The outer end of a drive axle needs a closed lid on its bearing housing, which is 170 mm across, has a 125 mm bore, and takes four M8 bolts on a 146 mm circle. With the housing's face as datum, the bearing sits 12.5 mm inside and must be free to move 1 mm outward, while an 85 mm locknut stands out by 3.5 mm and the shaft's end by 6 mm. Spent grease has to leave here through an M10 × 1 relief valve that opens at 0.3 bar, dust must stay out, and a hundred lids are wanted yearly.

There is little force on this part: 0.3 bar over the bore pushes with about 370 N. Its shape comes from what must fit behind it.

The spigot is 11.4 mm long, so its tip stops 1.1 mm short of the bearing and leaves it free to float. It is 0.08 mm under the bore, which centres the lid. Inside, a 112 mm recess goes 9 mm past the housing's face and clears the shaft's end by 3 mm.

The flange is 166 mm across and 14 mm thick, with four 9 mm holes. Behind the recess 5 mm of steel remains, which is the length of the valve's thread. The valve's hole lies 46 mm below the axis, low in the recess.

All faces but the holes are round, so the lid is turned from a sawn disc of S355; its holes are drilled and tapped. A hundred a year wouldn't repay a casting pattern for so plain a shape.

The model, in build123d:

```python
"""Blind cover."""

import math
from build123d import *

BEARING_OD = 125
BEARING_WIDE = 31
LEAD_IN = 1
HOUSING_WIDE = 56
COVER_OD = 166
COVER_THICK = 14
COVER_CIRCLE = 146
COVER_RECESS = 112
COVER_SPIGOT, FLOAT = (HOUSING_WIDE - BEARING_WIDE) / 2 - 0.1, 1  # the outer bearing floats under its blind cover
COVER_POCKET = 9
GREASE_OUTLET = (0, -46)  # below the axis, for the valve that lets spent grease out
CLEAR = {3: 3.2, 4: 4.5, 5: 5.5, 6: 6.6, 8: 9, 10: 11, 12: 13.5, 16: 17.5, 20: 22}


def on_circle(diameter, count, start=45):
    return [(diameter / 2 * math.cos(a), diameter / 2 * math.sin(a)) for a in (math.radians(start + 360 * k / count) for k in range(count))]


def half_section(*points):
    """Sketch to revolve about Z from corners (diameter, z); a third number chamfers that corner."""
    with BuildSketch(Plane.XZ) as sketch:
        Polygon(*[(p[0] / 2, p[1]) for p in points], align=None)
        for d, z, size in (p for p in points if len(p) == 3):
            chamfer(sketch.vertices().sort_by_distance((d / 2, z, 0))[0], size)
    return sketch.sketch


def bearing_cover(spigot, middle):
    """Its flange is bedded in liquid gasket, which is not drawn"""
    with BuildPart() as cover:
        revolve(half_section((COVER_RECESS, -spigot), (BEARING_OD - 0.08, -spigot, LEAD_IN), (BEARING_OD - 0.08, 0), (COVER_OD, 0, LEAD_IN / 2),
                             (COVER_OD, COVER_THICK, LEAD_IN), *middle), Axis.Z)
        with Locations(*on_circle(COVER_CIRCLE, 4)):
            Hole(CLEAR[8] / 2)
    return cover.part


with BuildPart() as cover:
    add(bearing_cover(COVER_SPIGOT - FLOAT, [(0, COVER_THICK), (0, COVER_POCKET), (COVER_RECESS, COVER_POCKET)]))
    with Locations(GREASE_OUTLET):
        Hole(10 / 2)  # M10 x 1

result = cover.part
```
